Four motor lead pairs arrive from the knuckles of a prosthetic hand and must be held before they reach the control board, so that no finger's movement tugs at a plug. The comb sits on a flat metal housing with one M2 thread, 4 mm deep; from that thread the housing's face extends only 3 mm toward the little finger, and the board's sockets lie wristward, offset 14.8 and 4.3 mm to the little finger's side and 2.2 and 8.7 mm to the thumb's. Each pair just passes a 1.46 mm bore, the shell leaves 7 mm above the face, on which its screw boss, 7.4 mm across, stands 12.2 mm to the thumb's side of the thread, and a technician must be able to free one pair alone. Quantity: 300 a year.

The leads must go in and out from above, one pair at a time, after their plugs are on. Open eyes do that where closed holes would not. PA12 is springy enough to snap over the wires, and printing suits such small undercuts.

The comb is a bar 25 mm long, 4.4 mm wide and 4.3 mm thick. Its eyes are 1.4 mm across, slightly less than the bore that the pairs just pass, so they pinch the insulation. A throat of 1.1 mm wouldn't keep a pair in: each wire is only about 0.7 mm thick, so the two would slip out one behind the other. The throats are therefore 0.6 mm wide, so that each wire snaps in and stays. Under each eye 2.2 mm of nylon keeps the wires off metal.

Two eyes stand in line with their sockets on the little finger's side. The other two are 3.7 and 6.3 mm to the thumb's side, which leaves 1.2 mm of nylon between them. One M2 x 8 screw holds the bar, with 3.7 mm of its length in the thread, and the far end hangs 13.8 mm past the housing with nothing but the leads on it. Pressing those leads in sets the bar's thickness: 0.7 mm of nylon under the next eye, 10.5 mm away, would yield at 1.6 N (4.4 x 0.7² / 6 x 48 MPa / 10.5), and a fingertip pushes harder. The 2.2 mm there bears 16 N. With the screw's head, 1.6 mm high, the comb stands 5.9 mm above the face, and fits under the shell.

The part in FreeCAD (millimetres):

```python
"""Lead comb. The leads of four digits are pressed into its eyes.

Origin on the wrist's axis, under the hand: X toward the thumb, Y out of the hand's back, Z toward the fingers.
The housing's face is at y = 13.2, and its thread at x = 10.3, z = 59.7.
"""

import math

import FreeCAD as App
import Part
from FreeCAD import Vector

HOUSING_BACK = 13.2
COMB_SCREW, COMB_EYES, COMB_EYE_Y, COMB_BACK = (10.3, 59.7), {"ring": -4.5, "middle": 6, "thumb": 14, "index": 16.6}, 16.1, 17.5  # 2.2 under the eyes bears the push on the far one
EYE_D = 1.4
EYE_THROAT = 0.6  # narrower than one wire, or a pair slips out singly


def oblong(x, y, z, radius):
    """A block over the spans x, y and z, its edges along Y rounded."""
    block = Part.makeBox(x[1] - x[0], y[1] - y[0], z[1] - z[0], Vector(x[0], y[0], z[0]))
    return block.makeFillet(radius, [e for e in block.Edges if abs(e.Curve.Direction.y) > 0.9])


def eye(x, z):
    """An eye and its throat, open at the comb's back, over the span z."""
    half = EYE_THROAT / 2
    neck = COMB_EYE_Y + math.sqrt((EYE_D / 2) ** 2 - half ** 2)
    top = COMB_BACK + 1
    left, right = Vector(x - half, neck, z[0]), Vector(x + half, neck, z[0])
    bottom = Vector(x, COMB_EYE_Y - EYE_D / 2, z[0])
    outline = Part.Wire([
        Part.Arc(left, bottom, right).toShape(),
        Part.LineSegment(right, Vector(x + half, top, z[0])).toShape(),
        Part.LineSegment(Vector(x + half, top, z[0]), Vector(x - half, top, z[0])).toShape(),
        Part.LineSegment(Vector(x - half, top, z[0]), left).toShape(),
    ])
    return Part.Face(outline).extrude(Vector(0, 0, z[1] - z[0]))


def round_y(d, at, y):
    return Part.makeCylinder(d / 2, y[1] - y[0], Vector(at[0], y[0], at[1]), Vector(0, 1, 0))


span = (COMB_SCREW[1] - 2.2, COMB_SCREW[1] + 2.2)
comb = oblong((COMB_EYES["ring"] - 2, COMB_EYES["index"] + 1.9), (HOUSING_BACK, COMB_BACK), span, 0.8)
for x in COMB_EYES.values():
    comb = comb.cut(eye(x, (span[0] - 1, span[1] + 1)))
comb = comb.cut(round_y(2.2, COMB_SCREW, (HOUSING_BACK - 1, COMB_BACK + 1)))

result = comb.removeSplitter()
Part.show(result)
```
